Please design the station marker for a rail cart: an upright steel target that an inductive sensor finds from above. The sensor is an M18 type, not flush, with a range of 20 mm on steel. Its face travels 159 mm above the floor and may wander 4 mm sideways.

The marker screws into an M16 nut on a floor plate. The nut's top is 25 mm above the floor, and the thread is open right down to the concrete. Its height should be adjustable by a few millimetres. It may be kicked with 500 N at the top. Dry, dusty hall; 40 pieces a year.

With the sensor face at 159 mm, I make the pin 150 mm high. The 9 mm gap is under half the sensor's range and still clears the sensor. A diameter of 22 mm is wider than the sensor's 18 mm, but by only 2 mm a side, which doesn't cover the 4 mm of wander, and the rounded edge leaves a flat of only 10 mm on top. A target this small shortens the sensor's range, so the switching is to be tested, also with the sensor 4 mm off the pin's middle. If it fails there, the pin is screwed up 3 mm, to a gap of 6 mm, and tested again.

The foot is M16 over 30 mm. It stands on the concrete, and about 10 mm of it lies below the nut, so the pin can be screwed up a few millimetres without losing its grip. Off the concrete nothing jams the thread, so thread locker holds the pin once its height is set. A short cone leads from the thread to the full diameter.

The weak place is the thread at the nut's top. A kick of 500 N x 0.125 m = 63 N m on a 13.5 mm core gives about 260 MPa, so I choose C45 rather than mild steel.

The body is bright bar at its own size, so the lathe cuts only the two ends. The top edge is rounded at 6 mm for boots and shins. The pin is blackened.

The model, in CadQuery:

```python
"""Flag pin."""

import cadquery as cq

FLAG_D = 22
FLAG_H = 150
FLAG_THREAD = 30
FLAG_ROUND = 6

result = (
    cq.Workplane("XZ")
    .polyline([(0, 0), (6.5, 0), (8, 1.5), (8, FLAG_THREAD), (FLAG_D / 2, FLAG_THREAD + 5), (FLAG_D / 2, FLAG_H), (0, FLAG_H)])
    .close()
    .revolve(360, (0, 0), (0, 1))
    .faces(">Z")
    .edges()
    .fillet(FLAG_ROUND)
)
```
